A 210 g battery, 75 x 38 mm underneath, is strapped on a quadcopter's carbon top plate. Design what lies between them and stops it sliding. It presses down with up to 15 N in flight.

Datum: a point on the plate's centreline, y rearward, x sideways, both sides alike. The battery covers y 6.5 to 81.5. The plate's half-width is 16.5 from y 8.5 to 32, 19.8 at 37.7, 15.3 at 47, 12.9 at 62, 12.5 at 66 and 11.3 at 83. Keep its windows open for air:
- (2.3, 16.5), (12, 12.5), (12, 25.5), (6, 28), (2.3, 26)
- (2.3, 33), (6, 32), (12.5, 36.5), (10.5, 46.5), (7, 47.5), (2.3, 42.5)
- (2.3, 48.5), (9.8, 52.5), (8.3, 71.5), (2.3, 71.5)

Screw heads 5.7 mm wide and 1.65 mm high stand at x 11.5, y 30.5. Outdoors; 400 a year.

Friction is the whole job, so this is a sheet of EPDM rubber, which stands weather, stuck to the plate. The screw heads set the thickness: they stand 1.65 mm high, and 2 mm of rubber keeps the battery off them.

In plan the pad covers only the plate's webs. Its edge follows the first two windows on each side and opens round the screw heads; the rear pair of windows is cut through it. Outside, it stays just within the plate's edge, so that nothing overhangs to be peeled off by a strap. Its sides run from y 6.5 to 81.5, the full length of the battery.

An outline like this is about twice as long a cut as a rectangle, which costs a laser only seconds more, and at 400 a year there is no die to pay for. Corners are rounded so that tears don't start there.

The part in CadQuery (millimetres):

```python
"""Battery pad."""

import cadquery as cq

PAD_T = 2
WINDOW_R = 1.1


def whole(half):
    """A symmetric outline from its +x half."""
    return half + [(-x, *rest) for x, *rest in half[::-1] if x]


TOP_WINDOWS = [[(2.3, 16.5), (12, 12.5), (12, 25.5), (6, 28), (2.3, 26)], [(2.3, 33), (6, 32), (12.5, 36.5), (10.5, 46.5), (7, 47.5), (2.3, 42.5)],
               [(2.3, 48.5), (9.8, 52.5), (8.3, 71.5), (2.3, 71.5)]]
BATTERY_PAD = [(0, 13.5, 1), (9, 8, 8), (16.3, 6.5, 0.6), (16, 28, 1), (12, 25.5, 1), (12, 12.5, 1.1), (2.3, 16.5, 1.1), (2.3, 26, 1.1), (6, 30, 0.6), (2.3, 33, 1.1),
               (2.3, 42.5, 1.1), (7, 47.5, 1.1), (10.5, 46.5, 1.1), (12.5, 36.5, 1), (15.5, 33.5, 0.6), (19.6, 37.7, 0.6), (15.3, 43, 8), (12.3, 66, 60),
               (11.2, 81.5, 1), (7.5, 81.5, 1), (6, 73.5, 1.5)]


def rounded(corners, radius=WINDOW_R):
    """A polygon with round corners: (x, y), or (x, y, r) where the radius differs."""
    points = [c[:2] for c in corners]
    sketch = cq.Sketch().polygon(points + points[:1])
    for corner, (x, y) in zip(corners, points):
        r = corner[2] if len(corner) > 2 else radius
        sketch = sketch.vertices(cq.selectors.NearestToPointSelector((x, y, 0))).fillet(r).reset()
    return sketch


window = cq.Workplane("XY").placeSketch(rounded(TOP_WINDOWS[2])).extrude(PAD_T)

result = (
    cq.Workplane("XY")
    .placeSketch(rounded(whole(BATTERY_PAD)))
    .extrude(PAD_T)
    .cut(window)
    .cut(window.mirror("YZ"))
)
```
